A toothed belt drives a robot's wrist reducer at 3,200 rpm through this part. Positions run outward from the wrist's mid-plane. The reducer's wave generator, with an 8 mm D-shaped bore whose flat is 3.5 mm from the axis, lies at 28.5 to 34. Two 8 × 19 × 6 bearings follow at 34 to 40 and 43.5 to 49.5; the inner one is to be tight on this part, while the outer one is tight in the housing and must slide on. A lip seal for a 12 mm running surface sits between them, to keep grease off the belt. The belt pulley has an 8 mm bore with a 2 mm keyway; its hub runs from 51.5 to 60, and a 2 mm shim fills the space between it and the outer bearing's inner ring. Generator and pulley are each clamped by an end screw. The belt pulls with up to 150 N at 57 mm; torque stays under 1 N m. 800 are needed yearly.

The belt hangs outside both bearings, so bending matters more than torque. From the outer bearing's middle the lever is 10.75 mm: 150 × 10.75 = 1.6 N m, or 32 MPa in an 8 mm shaft. 42CrMo4 has plenty in hand and can be hardened for the seal's track. It is turned, then milled for flat and keyseat. The collar is induction-hardened to at least 45 HRC. Collar and bearing seats are ground last, the collar without feed: a turned spiral would pump grease past the lip, and the two seats differ by only 0.018 mm.

A 12 mm collar, 3.5 mm long, fills the space between the bearings. It is the stop for both and the surface for the lip.

The inner seat is 8.008 mm for a light press. The rest is 7.99 mm, so the outer bearing, the generator and the pulley slide on.

The shaft runs from 29 to 59.5 mm. Both ends stop 0.5 mm inside their hubs, so the M3 end screws clamp the hubs and not the shaft. The keyseat runs out through the outer end.

The model, in CadQuery:

```python
"""B input shaft."""

import math
import cadquery as cq

SNUG = 0.008
SLIP = 0.01  # play of a bearing ring that floats or slides on, and of a keyed hub
PITCH = {3: 0.5, 4: 0.7, 5: 0.8, 6: 1, 8: 1.25, 10: 1.5}
KEYS = {8: (2, 8, 1.2, 1), 11: (4, 10, 2.5, 1.8)}  # DIN 6885, by the shaft: width, length, depth in the shaft and in the hub
WAVE_B = (27, 2, 10, 43.5, 12.5, 60, 5, 8, (4, 19.5, 8), (3, 54, 8))
B_FLEX_FACE = 21
SHAFT_D = 8
SHAFT_FLAT = 3.5
SHAFT_END = 59.5
END_GAP = 0.5


def tapped(m, depth):
    """What a blind tapped hole takes away, from the origin up along z."""
    pitch = PITCH[m]
    r = round(m - pitch, 1) / 2
    drilled = depth + math.ceil(4 * pitch) / 2
    return (
        cq.Workplane("XZ")
        .polyline([(0, 0), (m / 2, 0), (m / 2, depth), (r, depth), (r, drilled), (0, drilled + 0.6 * r)])
        .close()
        .revolve(360, (0, 0), (0, 1))
    )


B_INPUT_BEARING, B_INPUT_SEAL = (8, 19, 6), (12, 19, 3)  # 698
B_BEARINGS = (34, 43.5)

B_SPLINE_END = B_FLEX_FACE + WAVE_B[4]
B_SHAFT_START = B_SPLINE_END - WAVE_B[6] + END_GAP

# A wrist shaft
edge = 0.4
free, journal, collar = (SHAFT_D - SLIP) / 2, (SHAFT_D + SNUG) / 2, B_INPUT_SEAL[0] / 2
first, second = B_BEARINGS
shoulder = first + B_INPUT_BEARING[2]
shaft = (
    cq.Workplane("XZ")
    .polyline([
        (0, B_SHAFT_START),
        (free - edge, B_SHAFT_START),
        (free, B_SHAFT_START + edge),
        (free, first - 0.5),
        (journal, first),
        (journal, shoulder),
        (collar - edge, shoulder),
        (collar, shoulder + edge),
        (collar, second - edge),
        (collar - edge, second),
        (free, second),
        (free, SHAFT_END - edge),
        (free - edge, SHAFT_END),
        (0, SHAFT_END),
    ])
    .close()
    .revolve(360, (0, 0), (0, 1))
)

# For the D-shaped bore of a wave generator.
shaft_flat = cq.Workplane("XY", origin=(SHAFT_FLAT, 0, B_SHAFT_START - 1)).box(
    SHAFT_D / 2 - SHAFT_FLAT, SHAFT_D, first - B_SHAFT_START + 1, centered=(False, True, False)
)

# For the standard key of this shaft; it runs out through the shaft's end.
width, length, deep, _ = KEYS[SHAFT_D]
run_out = 2
PULLEY_KEY_AT = SHAFT_END - length / 2
key_seat = (
    cq.Workplane("YZ", origin=(SHAFT_D / 2 - deep, 0, PULLEY_KEY_AT + run_out / 2))
    .slot2D(length + run_out, width, 90)
    .extrude(deep)
)

end_thread = tapped(3, 8)

result = (
    shaft
    .cut(shaft_flat)
    .cut(key_seat)
    .cut(end_thread.translate((0, 0, B_SHAFT_START)))
    .cut(end_thread.rotate((0, 0, 0), (1, 0, 0), 180).translate((0, 0, SHAFT_END)))
)
```
